A welding cable climbs the outside of a robot's swinging lower arm. Clamps hold it there, so that the loops at both ends do the moving.

- Cable: 16 mm across, rubber covered. It must neither slide nor be cut.
- Seat: a flat milled pad, about 60 mm across the cable and 20 mm along it, with two M5 threads 38 mm apart, the cable midway between.
- Screws: M5 button heads, 9.5 mm across, driven square to the pad.
- Load: about a metre of hanging cable, 8 N, and the tug of the loops as the arm swings.
- Spatter and knocks.
- Needed: 1,200 a year, two on each arm.

The grip should come from the clamp's shape and not from how hard a fitter tightens it. A saddle with two flat feet does that: its feet meet the pad while the inside is 15 mm high, so a 16 mm cable is always squeezed by 1 mm.

It is 1.5 mm mild steel, laser-cut, formed over a mandrel and zinc plated. Inside it is 16 mm wide, with 7 mm radii at the crown that follow the cable. At 16 mm along the cable it fits the pad and spreads the squeeze over the rubber. But the cable works against the saddle's two end edges as the arm swings, and square ones could cut its rubber. So both long edges of the blank are rounded to 0.5 mm on the cable's side before it is formed.

The feet reach 26 mm from the middle, with 5.5 mm holes at 19 mm. The bend at the saddle's root ends 11 mm out and a screw's head begins at 14.25, so each head lies flat.

CAD program (CadQuery, mm):

```python
"""Cable clamp."""

import cadquery as cq

CLEARANCE = {3: 3.4, 4: 4.5, 5: 5.5, 6: 6.6, 8: 9, 10: 11, 12: 13.5, 14: 15.5}

CLAMP_T, CLAMP_W, CLAMP_L, CLAMP_PITCH, CLAMP_BEND, WELD_CABLE = 1.5, 16, 52, 38, 7, 16
CLAMP_H = WELD_CABLE - 1  # inside a saddle, which squeezes the cable onto its pad
CLAMP_EDGE = 0.5  # radius of the long edges on the cable's side, so that they don't cut its rubber


def make_cable_clamp():
    t, half = CLAMP_T, WELD_CABLE / 2
    clamp = (
        cq.Workplane("XZ")
        .moveTo(0, CLAMP_H)
        .lineTo(half - CLAMP_BEND, CLAMP_H)
        .tangentArcPoint((half, CLAMP_H - CLAMP_BEND), relative=False)
        .lineTo(half, 2 * t)
        .tangentArcPoint((half + 2 * t, 0), relative=False)
        .lineTo(CLAMP_L / 2, 0)
        .lineTo(CLAMP_L / 2, t)
        .lineTo(half + 2 * t, t)
        .tangentArcPoint((half + t, 2 * t), relative=False)
        .lineTo(half + t, CLAMP_H - CLAMP_BEND)
        .tangentArcPoint((half - CLAMP_BEND, CLAMP_H + t), relative=False)
        .lineTo(0, CLAMP_H + t)
        .close()
        .extrude(CLAMP_W / 2, both=True)
        .mirror("YZ", union=True)
    )
    clamp = clamp.edges("|X").edges(">>Z[-2]").fillet(CLAMP_EDGE)  # from under the crown the rounding runs on to the ends of the feet
    holes = (
        cq.Workplane("XY")
        .pushPoints([(s * CLAMP_PITCH / 2, 0) for s in (-1, 1)])
        .circle(CLEARANCE[5] / 2)
        .extrude(t)
    )
    return clamp.cut(holes)


result = make_cable_clamp()
```
